Two rods hang from a cylinder's tooling plate and stop it from turning. Design the rod. Datum: the plate's underside z = 0, cylinder below.

- Plate: 4.2 mm hole, 3.7 mm long, then an 8.2 mm seat for a round M4 nut, 5.5 mm high, tightened to 2.5 N m from above. A 0.5 mm shim, 4.1 x 8 mm, lies under the plate.
- Bush: 8 mm bore, from z = -6 to -19 when retracted. The plate then rises 20 mm, and the rod must still fill the whole bush.
- Below the bush, a 9 mm channel ends at z = -42. A 5.1 mm hole leads into it from underneath, in line with the rod; it is the only way to hold the rod while the nut is tightened.

Side load is 19 N in the bush, speed up to 500 mm/s. Free play in the bush should stay near 0.04 mm. 20,000 a year.

The thread, not the side load, picks the steel. 2.5 N m on M4 pulls about 2.5 / (0.2 · 0.004) = 3.1 kN, or 356 MPa on 8.8 mm². So I take 420 stainless, tempered to a yield of 500 MPa. Side load bends the extended rod with only 19 · 32.5 / 49.5 = 12 MPa.

It is turned from both ends and ground centreless to 7.96 mm, which gives the 0.04 mm of play. Below the shoulder it measures 39.3 mm: 5.5 to the bush, 13 through it, 20 of stroke and a 0.8 mm lead chamfer. Retracted, the tip stays 2.2 mm above the channel's end.

The stud is 4 x 9 mm. A relief of 3.6 mm at its foot lets the shim lie flat on the shoulder.

In the lower end a broached hexagon, 3.05 mm across flats and 3 mm deep, takes a 3 mm key through the hole below.

The part in FreeCAD (millimetres):

```python
"""Guide rod, stud up. Here z = 0 is its shoulder, 0.5 mm (the shim) below the plate's underside."""

from math import cos, pi, radians, sin, tan
import FreeCAD as App
import Part
from FreeCAD import Vector

STROKE = 20
YOKE_GAP = 6
LEAD_IN = 0.3
DRILL_POINT = 140
GUIDE_BUSH_L = 13
GUIDE_D = 8
GUIDE_PLAY = 0.04
STUD_D = 4
STUD_L = 9
STUD_CHAMFER = 0.5
STUD_RELIEF_D = 3.6  # lets the shim lie flat on the shoulder
STUD_RELIEF_W = 0.9
GUIDE_LEAD = 0.8
HEX_FLATS = 3.05  # a 3 mm key, put through the 5.1 mm hole from underneath, holds the rod while its nut is tightened
HEX_DEPTH = 3
HEX_HOLE_D = 3.1
HEX_HOLE_DEPTH = 4.5
SHIM_T = 0.5  # DIN 988
GUIDE_L = YOKE_GAP - SHIM_T + GUIDE_BUSH_L + STROKE + GUIDE_LEAD
UNDERSIDE = App.Rotation(Vector(1, 0, 0), 180)


def point_length(d):
    """Length of a drill's point."""
    return d / 2 / tan(radians(DRILL_POINT / 2))


def half_section(points):
    """A closed half section (radius, height), to be revolved about Z."""
    corners = [Vector(r, 0, z) for r, z in points]
    return Part.Face(Part.makePolygon(corners + corners[:1]))


def hole(*steps, lead=0, point=False):
    """A stepped hole down from z = 0: steps are (diameter, depth), with a chamfer at the mouth and a drill's point."""
    points, top = [(0, 0), (steps[0][0] / 2 + lead, 0)], lead
    for d, depth in steps:
        points += [(d / 2, -top), (d / 2, -depth)]
        top = depth
    points.append((0, -top - point * point_length(steps[-1][0])))
    return half_section(list(dict.fromkeys(points))).revolve(Vector(0, 0, 0), Vector(0, 0, 1), 360)


rod, stud, relief = (GUIDE_D - GUIDE_PLAY) / 2, STUD_D / 2, STUD_RELIEF_D / 2
guide = half_section([(0, -GUIDE_L), (rod - GUIDE_LEAD, -GUIDE_L), (rod, GUIDE_LEAD - GUIDE_L), (rod, 0), (relief, 0), (relief, STUD_RELIEF_W),
                      (stud, STUD_RELIEF_W), (stud, STUD_L - STUD_CHAMFER), (stud - STUD_CHAMFER, STUD_L), (0, STUD_L)])
guide = guide.revolve(Vector(0, 0, 0), Vector(0, 0, 1), 360)

hex_hole = hole((HEX_HOLE_D, HEX_HOLE_DEPTH), lead=LEAD_IN, point=True)
guide = guide.cut(hex_hole.transformed(App.Placement(Vector(0, 0, -GUIDE_L), UNDERSIDE).toMatrix()))

hex_r = HEX_FLATS / 2 / cos(pi / 6)
corners = [Vector(hex_r * cos(i * pi / 3), hex_r * sin(i * pi / 3), -GUIDE_L) for i in range(6)]
hexagon = Part.Face(Part.makePolygon(corners + corners[:1]))
guide = guide.cut(hexagon.extrude(Vector(0, 0, HEX_DEPTH)))

result = guide
Part.show(result)
```
